The nut turns a screw's rotation into the travel of a small slide.
1. Screw: stainless steel, Tr6 x 1 right-handed, greased, up to 900 rpm. Thrust is up to 35 N either way.
2. Carriage: an 8.5 mm bore on the screw's axis, open for 29.5 mm behind a pocket. The pocket is 22.4 x 9.4 mm with 3.2 mm corners, and 2.5 mm deep from the carriage's end face.
3. Two M2.5 threads in the pocket's floor, 7.5 mm either side of the axis, 4.5 mm deep.
4. That end face meets a flat stop, so nothing may stand out of it.
5. The screw can lie 0.055 mm off the bore's axis and must not bind. End play should be no more than 0.05 mm.
6. No adjustment at assembly. 1,500 a year.

Acetal runs well on greased steel, and the load is light: about ten turns of 7 mm² carry 35 N at 0.5 MPa. The blank is moulded round a core pin. Pilot, bore and thread are then cut in one chucking, so the thread runs true to the pilot.

The 8.48 mm body is that pilot. It drops into the 8.5 mm bore with 0.02 mm to spare and needs no setting. The thread has 0.05 mm of end play, which on 15° flanks lets the screw lie 0.025 / tan 15° = 0.09 mm off axis, more than the 0.055 mm asked.

The 22 x 9 mm flange is 2.4 mm thick, 0.1 mm less than its pocket is deep. A 2.5 mm flange would end flush only if both sizes were exact. With 0.05 mm of tolerance on each, it could stand 0.1 mm out of the end face, which is not allowed; at 2.4 mm it is flush at worst. Its counterbores are 1 mm deep, for screws with 1 mm heads, which end level with the flange, and leave 1.4 mm of acetal. That 1.4 mm must be held to 0.05 mm too: under heads of 1 mm at most it then makes 2.45 mm, flush with the end face in the shallowest pocket. At 0.1 N m each screw pulls about 200 N. Under a 5 mm head that is 14 MPa, so the screws must not be tightened harder.

The part in build123d (millimetres):

```python
"""Nut."""

import math
from build123d import *

LEAD_IN = 0.3
M2_5 = (2.5, 0.45, 2.7, 4.5, 2.5, 2)
CARRIAGE_L = 32
CARRIAGE_Y = 62.5
FLANGE_W, FLANGE_H, FLANGE_R, FLANGE_T = 22, 9, 3, 2.4  # thickness
FLANGE_SINK = 0.1  # inside the carriage's end face, for the tolerances of flange and pocket
FLANGE_GAP = 0.2
NUT_Y = CARRIAGE_Y - CARRIAGE_L / 2
NUT_BORE, NUT_MAJOR_D, NUT_MOUTH_D, NUT_PLAY = 5.2, 6.2, 6.4, 0.05  # Tr6 x 1; this end play lets the screw lie 0.09 off the nut's axis
NUT_SEAT_D, NUT_L = 8.5, 12  # H7; the nut's reach from the carriage's end face
NUT_D = NUT_SEAT_D - 0.02
NUT_SCREW_X = 7.5
NUT_CBORE_D = 5.4
NUT_CBORE_H = 1
SCREW_D, LEAD, THREAD_H, ROOT_W, THREAD_ANGLE = 6, 1, 0.5, 0.34, 30  # the root's width
FLANK = math.tan(math.radians(THREAD_ANGLE / 2))
THREAD_START = 1.5
BOTTOM = (Align.CENTER, Align.CENTER, Align.MIN)


def nut_groove_width(radius):
    """The screw's tooth at that radius, and the end play."""
    return LEAD - ROOT_W - 2 * (radius - SCREW_D / 2 + THREAD_H) * FLANK + NUT_PLAY


NUT_HOLES = [(-NUT_SCREW_X, 0), (NUT_SCREW_X, 0)]


def rims(part, diameter, z):
    """The round edges of that diameter at that height."""
    return [e for e in part.edges().filter_by(GeomType.CIRCLE) if abs(2 * e.radius - diameter) < 1e-3 and abs(e.arc_center.Z - z) < 1e-3 and abs(e.normal().Z) > 0.99]


def thread_groove(root, depth, width):
    """One turn of a trapezoidal groove, that wide at the radius root; it opens outward, or inward if depth is negative."""
    mouth = width / 2 + abs(depth) * FLANK
    with BuildPart() as groove:
        with BuildLine() as turn:
            Helix(LEAD, LEAD, SCREW_D / 2)
        with BuildSketch(Plane.XZ):
            Polygon((root, -width / 2), (root + depth, -mouth), (root + depth, mouth), (root, width / 2), align=None)
        sweep(path=turn.line, is_frenet=True)
    return groove.part


def nut_blank():
    """Without its bore; z = 0 is the carriage's end face."""
    with BuildPart() as blank:
        with BuildSketch(Plane.XY.offset(FLANGE_SINK)):
            RectangleRounded(FLANGE_W, FLANGE_H, FLANGE_R)
        extrude(amount=FLANGE_T)
        chamfer(blank.edges().group_by(Axis.Z)[-1], FLANGE_GAP)
        with Locations((0, 0, FLANGE_SINK)):
            Cylinder(NUT_D / 2, NUT_L - FLANGE_SINK, align=BOTTOM)
        chamfer(rims(blank, NUT_D, NUT_L), LEAD_IN)
        with Locations([Location((x, y, FLANGE_SINK), (180, 0, 0)) for x, y in NUT_HOLES]):
            CounterBoreHole(M2_5[2] / 2, NUT_CBORE_D / 2, NUT_CBORE_H)
    return blank.part


blank, groove = nut_blank(), thread_groove(NUT_MAJOR_D / 2, -THREAD_H - 0.1, nut_groove_width(NUT_MAJOR_D / 2))
with BuildPart() as nut:
    add(blank)
    with Locations(Location((0, 0, FLANGE_SINK), (180, 0, 0)), (0, 0, NUT_L)):
        CounterSinkHole(NUT_BORE / 2, NUT_MOUTH_D / 2, NUT_L / 2, 90)
    with Locations([(0, 0, (THREAD_START - NUT_Y) % LEAD + k * LEAD) for k in range(-2, round(NUT_L / LEAD) + 1)]):
        add(groove, mode=Mode.SUBTRACT)

result = nut.part
```
